The camera head of our pipe crawler plugs into a fixed nose, and one nut-like part must draw it home and hold it. Users work it with a spanner, in gloves, next to sewage.

Measure forward from the nose's flange face. The flange is 43 mm across. The nose carries an M30 x 1.5 thread from 2.5 to 10. With the head home, its spindle has a flange 28 mm across from 10 to 12.5, then a 22 mm shaft. The rolling part of the head begins at 15 and must not be touched.

A key pin enters the head 8.5 mm before home. It must be 3 mm deep before any thread catches, or the contacts could be twisted. The head weighs about 1.2 kg, some 90 mm ahead. Water must not stay trapped inside. One per crawler, 150 a year.

The tipping load is small: 12 N x 90 mm is 1.1 N m, or about 70 N at the thread's radius. Spanner use and corrosion matter more, so it is stainless 316, bored and threaded on the bar and then milled to a hexagon of 36 mm across flats. That leaves 2.8 mm of wall over the thread relief, and the corners stay inside the nose's 43 mm flange.

It is 14 mm long and stands 0.5 mm clear of the nose and of the rolling head. A 2 mm lip with a 22.5 mm hole pulls on the spindle's flange.

The first 4 mm of the mouth are plain. The thread therefore catches 5.5 mm from home, when the key pin is already 8.5 - 5.5 = 3 mm deep. The same 5.5 mm is the length engaged at the end.

The plain mouth drains through the 0.5 mm gap at the nose, and also through a 1.5 mm hole in one flat when that flat stops low.

The space round the spindle's flange, 1.2 mm wide and 2.5 mm long, is shut in by the thread and the lip. Left empty, it would trap about 0.3 ml of water. It can't be packed with grease from the mouth: the flange stays inside the collar when the head is off, and the thread's crests, 28.4 mm across, leave only 0.2 mm round it.

Two 1.5 mm holes in opposite flats, 11.25 mm from the nose's flange face, therefore lead into that space. Each time the head is fitted, waterproof grease is pressed in at one hole with a syringe until it comes out at the other, so that no room is left for water. An empty space takes about 0.3 ml.

CAD program (CadQuery, mm):

```python
"""Collar. z runs forward, and the nose's flange face, from which the brief measures, is at z = 7.5."""

from math import cos, radians
import cadquery as cq

NOSE_L = 17.5
COLLAR_AF, COLLAR_FROM, COLLAR_TO, COLLAR_THREAD = 36, 8, 22, (30, 1.5)  # the thread, which is greased
COLLAR_MOUTH = 4  # plain, so that the key pin is two turns deep in its hole before the thread catches
COLLAR_DRAIN = (1.5, 10.5)
COLLAR_GREASE = (1.5, 18.75)  # two holes, into the space round the spindle's flange: grease goes in at one until it shows at the other
SPINDLE_FLANGE = (28, 2.5)
ROLL_LAND = 22


def half_section(*corners):
    """The half section of a round piece. A corner is (diameter, z)."""
    return cq.Workplane("XZ").polyline([(d / 2, z) for d, z in corners]).close()


def drilled(d, z, turn):
    hole = cq.Workplane("YZ", origin=(0, 0, z)).circle(d / 2).extrude(COLLAR_AF)
    return hole.rotate((0, 0, 0), (0, 0, 1), turn)


thread, pitch = COLLAR_THREAD
lip, corners = NOSE_L + SPINDLE_FLANGE[1], COLLAR_AF / cos(radians(30))
collar = half_section(
    (thread + 0.4, COLLAR_FROM), (COLLAR_AF + 2, COLLAR_FROM), (corners - 0.6, COLLAR_FROM + 0.8), (corners - 0.6, COLLAR_TO - 1.4), (COLLAR_AF, COLLAR_TO),
    (ROLL_LAND + 0.5, COLLAR_TO), (ROLL_LAND + 0.5, lip), (thread + 0.4, lip), (thread + 0.4, lip - 2.5), (thread, lip - 2.5),
    (thread, COLLAR_FROM + COLLAR_MOUTH), (thread + 0.4, COLLAR_FROM + COLLAR_MOUTH),
).revolve(360, (0, 0, 0), (0, 1, 0))
collar = collar.intersect(cq.Workplane("XY").polygon(6, corners).extrude(COLLAR_TO))
collar = collar.cut(drilled(*COLLAR_DRAIN, 30))
for turn in (90, 270):
    collar = collar.cut(drilled(*COLLAR_GREASE, turn))

result = collar
```
